Quadcopter motor, outer rotor: this part joins the shaft to the ring that carries the magnets, and the propeller sits on it. Datum: shaft axis, and the upper face of the shaft's collar as z = 0, mm.

- The shaft's seat is 5.53 across up to z = 3.5 and narrows to 5.0 by z = 4.1. The propeller's 13 mm hub is clamped above that by a nut.
- The steel ring has a bore of 31.0 and is 34 across; its top is at z = -0.2.
- Fourteen magnets, each 22 degrees wide and 1.2 thick, line the ring. Their tops are at z = -2.7, and they must be evenly spaced.
- The windings reach z = -0.5 out to radius 12.6, and need air.
- The stator's core, which stands still inside the magnets, is 28.0 across; its top is at z = -1.9.
- Speed 22,000 rpm; torque 0.6 N m at peak.
- The rotor is balanced by hand, so it must start out true.
- 48,000 a year.

Everything here must run true to one axis, so the cap is turned from bar, with bore, spigot and propeller seat concentric. Aluminium 7075-T6 keeps the rotor light and holds a press fit.

The bore is 5.50 mm, 0.03 mm tight on the shaft. The 12 mm hub ends at z = 4.3, just above the shaft's taper, so the propeller seats on the cap. A spigot 31.03 mm across and 2.5 mm long takes the ring. Its bore of 28.4 mm clears the stator's core by 0.2 mm all round, so its wall can't grow inward.

Below the spigot stand fourteen milled teeth, 0.8 mm high. The gaps between them are 22.4 degrees wide, so the magnets space themselves.

Four windows let air through to the windings and leave four spokes 4.4 mm wide. At 0.6 N m each spoke takes 10.6 N at a radius of 14.2 mm. Over its 7.2 mm length that bends it with 76 N mm, about 15 MPa at the 1.6 mm thickness of the outer roof.

The model, in build123d:

```python
"""Bell cap. Heights count from the motor's foot: the brief's z = 0, the collar's upper face, is CAP_ROOF_Z = 22.2 here."""

import math
from build123d import *

BELL_D, RING_BORE, RING_Z = 34, 31, (5.5, 22)  # the ring's wall carries the magnets' flux without saturating
RING_PRESS, SPIGOT_T, CAGE_H, CAGE_PLAY = 0.03, 1.3, 0.8, 0.4  # teeth under the cap's spigot space the magnets; their play in degrees
POLES = 14
MAGNET_ARC = 22
MAGNET_Z = (6, 19.5)
BEARING = (5, 11, 5)  # 685
BEARING_Z, END_FLOAT = (2.7, 15.3), 0.2  # the undersides of the motor's two bearings, and the shaft's end float
COLLAR_T = 1.7
CAP_SEAT_D = 5.5
CAP_RIM_Z, CAP_HUB_D, CAP_TOP = 23.8, 12, 26.5
COLLAR_Z = BEARING_Z[1] + BEARING[2] + END_FLOAT
CAP_ROOF_Z = COLLAR_Z + COLLAR_T
WINDOWS = 4
WINDOW_R = (7, RING_BORE / 2 - SPIGOT_T)
SPOKE_W = 4.4


def outline(points, plane=Plane.XY, radius=0):
    with BuildSketch(plane) as sketch:
        with BuildLine():
            FilletPolyline(*points, radius=radius, close=True) if radius else Polyline(*points, close=True)
        make_face()
    return sketch.sketch


def turned(profile, mode=Mode.ADD):
    revolve(outline(profile, Plane.XZ), Axis.Z, mode=mode)


def level(z):
    return Plane.XY.offset(z)


DOWN = (0, 0, -1)


def cap_profile():
    """Radius and height: the underside from the bore outward, then the top back to it."""
    hub, rim, spigot, bore = CAP_HUB_D / 2, BELL_D / 2, (RING_BORE + RING_PRESS) / 2, CAP_SEAT_D / 2
    joint, foot, inner = RING_Z[1], MAGNET_Z[1] - CAGE_H, RING_BORE / 2 - SPIGOT_T
    under = [(bore + 0.3, CAP_ROOF_Z), (inner, CAP_ROOF_Z), (inner, foot), (spigot - 0.3, foot), (spigot, MAGNET_Z[1]), (spigot, joint), (rim - 0.2, joint), (rim, joint + 0.2)]
    over = [(rim, CAP_RIM_Z - 1), (rim - 1, CAP_RIM_Z), (WINDOW_R[1], CAP_RIM_Z), (hub, CAP_RIM_Z + 1), (hub, CAP_TOP - 0.3), (hub - 0.3, CAP_TOP), (bore, CAP_TOP)]
    return under, over


def window_outline():
    with BuildSketch() as windows:
        Circle(WINDOW_R[1])
        Circle(WINDOW_R[0], mode=Mode.SUBTRACT)
        with PolarLocations(BELL_D / 4, WINDOWS):
            Rectangle(BELL_D / 2, SPOKE_W, mode=Mode.SUBTRACT)
        fillet(windows.vertices(), 2)
    return windows.sketch


def magnet_seat():
    """The gap between two of the cap's teeth, about the x axis."""
    half = BELL_D / 2 * math.tan(math.radians(MAGNET_ARC + CAGE_PLAY) / 2)
    with BuildPart() as seat:
        extrude(outline([(0, 0), (BELL_D / 2, -half), (BELL_D / 2, half)], level(MAGNET_Z[1])), 2 * CAGE_H, dir=DOWN)
        Cylinder(WINDOW_R[0], 2 * CAP_TOP, mode=Mode.SUBTRACT)
    return seat.part


under, over = cap_profile()
with BuildPart() as cap:
    turned([(CAP_SEAT_D / 2, under[0][1] + 0.3), *under, *over])
    with PolarLocations(0, POLES):
        add(magnet_seat(), mode=Mode.SUBTRACT)
    extrude(window_outline(), CAP_TOP, mode=Mode.SUBTRACT)

result = cap.part
```
